This upright pin joins the steered front frame of a small driving machine to its chassis. Heights are from the top of the front frame's 8 mm plate.

Requirements:

- rise from that plate and turn in two ball bearings, 30 mm bore, 40.2 mm inner ring outside, at 73 to 89 and 156 to 172 mm. Their spacer is separate;
- drive a 12 mm thick steering lever at 176 to 188 mm, with up to 66 N m. A 4 mm collar lies below it;
- clamp lever, collar and inner rings together, and come apart for service;
- let two 4 mm electric leads pass along its axis;
- carry 2,000 N upward and 360 N m of tilt, when one front wheel bears all the load.

Quantity: 200 a year.

The tilt settles the section. At the lower bearing the pin is 29.98 mm across with a 13 mm bore, and 360 N m makes 360,000 / 2,552 = 141 MPa. S355 bar of this thickness yields at 335 MPa, which leaves a factor of 2.4.

The pin is turned in one piece. A 40 mm spigot goes through the plate and 6 mm beyond, and a 54 mm flange lies on top, so it can be welded on both sides. Above it a 39 mm shoulder carries the lower inner ring without reaching its seal. The corner where this shoulder meets the bearing seat has a 0.8 mm radius, which the ring's own 1 mm corner clears. Left sharp, with only the 0.2 mm or so of a tool's nose, it would see a peak about 60% higher, and the pin could crack there as the load shifts from wheel to wheel. With the radius the peak is about 2.5 x 141 = 353 MPa, just over the yield, which this tough steel bears now and then but not without end. Back and forth it endures half its strength of 470 MPa, less a factor of about 2.2 for the corner, size and finish: 235 / 2.2 = 107 MPa, or 270 N m of tilt. How often the tilt exceeds that is still to be measured on a real floor. If it is more than some 10,000 times in the machine's life, the seat and its bearings must grow to 35 mm, where 360 N m makes 360,000 / 4,129 = 87 MPa. The model still has the 30 mm seat.

The seat has a sliding fit, because the whole frame is pushed up through bearings already in place. Over it a 28 mm step has two milled flats, 21 mm apart, which turn the lever without a key.

An M20 thread at the top clamps the stack. The 13 mm bore, drilled from both ends, takes the leads and their bushes. It leaves only about 2 mm of wall under the thread, so the nut must be tightened with a set torque.

The part in build123d (millimetres):

```python
"""Kingpin, upright along z. z = 0 is the floor, 140 mm below the top of the front frame's plate."""

import math
from build123d import *

BEARINGS = {6201: (12, 18.4, 32, 10), 6003: (17, 22.8, 35, 10), 6204: (20, 28.6, 47, 14), 6206: (30, 40.2, 62, 16)}  # bore, inner ring, outside, width
SLIP = 0.02
WIRE_HOLE = 13
KING_LOW = 213
KING_HIGH = 312
LEVER_Z = 316
LEVER_T = 12
LEVER_SEAT = 28
LEVER_FLATS = 21
LEVER_TOP = LEVER_Z + LEVER_T
GUARD_TOP = 140
GUARD_T = 8
GUARD_UNDER = GUARD_TOP - GUARD_T
KING_FOOT, KING_TOP = GUARD_UNDER - 6, LEVER_TOP + 31  # lower and upper end; the two electric leads pass between them
CUT = Mode.SUBTRACT


def run(points, closed=False):
    """Edges from point to point; a third number rounds that corner."""
    spots, marks = [Vector(*p[:2]) for p in points], []
    for k, (p, here) in enumerate(zip(points, spots)):
        if len(p) < 3 or not p[2]:
            marks.append([here])
            continue
        back, on = (spots[k - 1] - here).normalized(), (spots[(k + 1) % len(spots)] - here).normalized()
        half = math.acos(back.dot(on)) / 2
        leg = p[2] / math.tan(half)
        marks.append([here + back * leg, here + (back + on).normalized() * (p[2] / math.sin(half) - p[2]), here + on * leg])
    edges = []
    for mark, following in zip(marks, marks[1:] + [marks[0] if closed else None]):
        if len(mark) == 3:
            edges.append(Edge.make_three_point_arc(*mark))
        if following and (following[0] - mark[-1]).length > 1e-6:
            edges.append(Edge.make_line(mark[-1], following[0]))
    return edges


def outline(*points):
    return Face(Wire(run(points, closed=True)))


def rectangle(x0, x1, y0, y1, r=0):
    return outline((x0, y0, r), (x1, y0, r), (x1, y1, r), (x0, y1, r))


def pad(face, start, end, plane=Plane.XY, mode=Mode.ADD):
    """Extrudes a sketch from start to end along the plane's normal."""
    extrude(plane.offset(start) * face, amount=end - start, dir=plane.z_dir, mode=mode)


def bosses(d, spots, start, end, plane=Plane.XY, mode=Mode.ADD):
    with BuildSketch(plane.offset(start)) as circles:
        with Locations(*spots):
            Circle(d / 2)
    extrude(circles.sketch, amount=end - start, dir=plane.z_dir, mode=mode)


def holes(d, spots, start=-20, end=20, plane=Plane.XY):
    bosses(d, spots, start, end, plane, CUT)


def block(x0, x1, y0, y1, z0, z1, r=0, mode=Mode.ADD):
    pad(rectangle(x0, x1, y0, y1, r), z0, z1, mode=mode)


def turned(*profile, mode=Mode.ADD):
    """Revolves (diameter, z) points about z; a third number chamfers that corner."""
    spots, points = [Vector(p[0] / 2, p[1]) for p in profile], []
    for k, (p, here) in enumerate(zip(profile, spots)):
        points += [here + (spots[j % len(spots)] - here).normalized() * p[2] for j in (k - 1, k + 1)] if len(p) > 2 else [here]
    revolve(Plane.XZ * outline(*((p.X, p.Y) for p in points)), Axis.Z, mode=mode)


MIDDLE = [(0, 0)]

seat, neck = BEARINGS[6206][0] - SLIP, LEVER_TOP - 1
with BuildPart() as pin:
    turned((0, KING_FOOT), (40, KING_FOOT, 1), (40, GUARD_TOP), (54, GUARD_TOP), (54, GUARD_TOP + 12, 1), (39, GUARD_TOP + 12), (39, KING_LOW), (seat, KING_LOW),
           (seat, KING_HIGH + 1), (LEVER_SEAT, KING_HIGH + 3), (LEVER_SEAT, neck, 0.5), (20, neck), (20, KING_TOP, 1.5), (0, KING_TOP))
    corner = pin.edges().filter_by(GeomType.CIRCLE).filter_by_position(Axis.Z, KING_LOW - 0.1, KING_LOW + 0.1).sort_by(SortBy.LENGTH)[0]
    fillet(corner, 0.8)  # where the shoulder meets the seat; the bearing's own corner is 1
    holes(WIRE_HOLE, MIDDLE, KING_FOOT, KING_TOP)
    for side in (-1, 1):
        block(side * LEVER_FLATS / 2, side * 20, -20, 20, LEVER_Z - 0.5, neck, mode=CUT)

result = pin.part
```
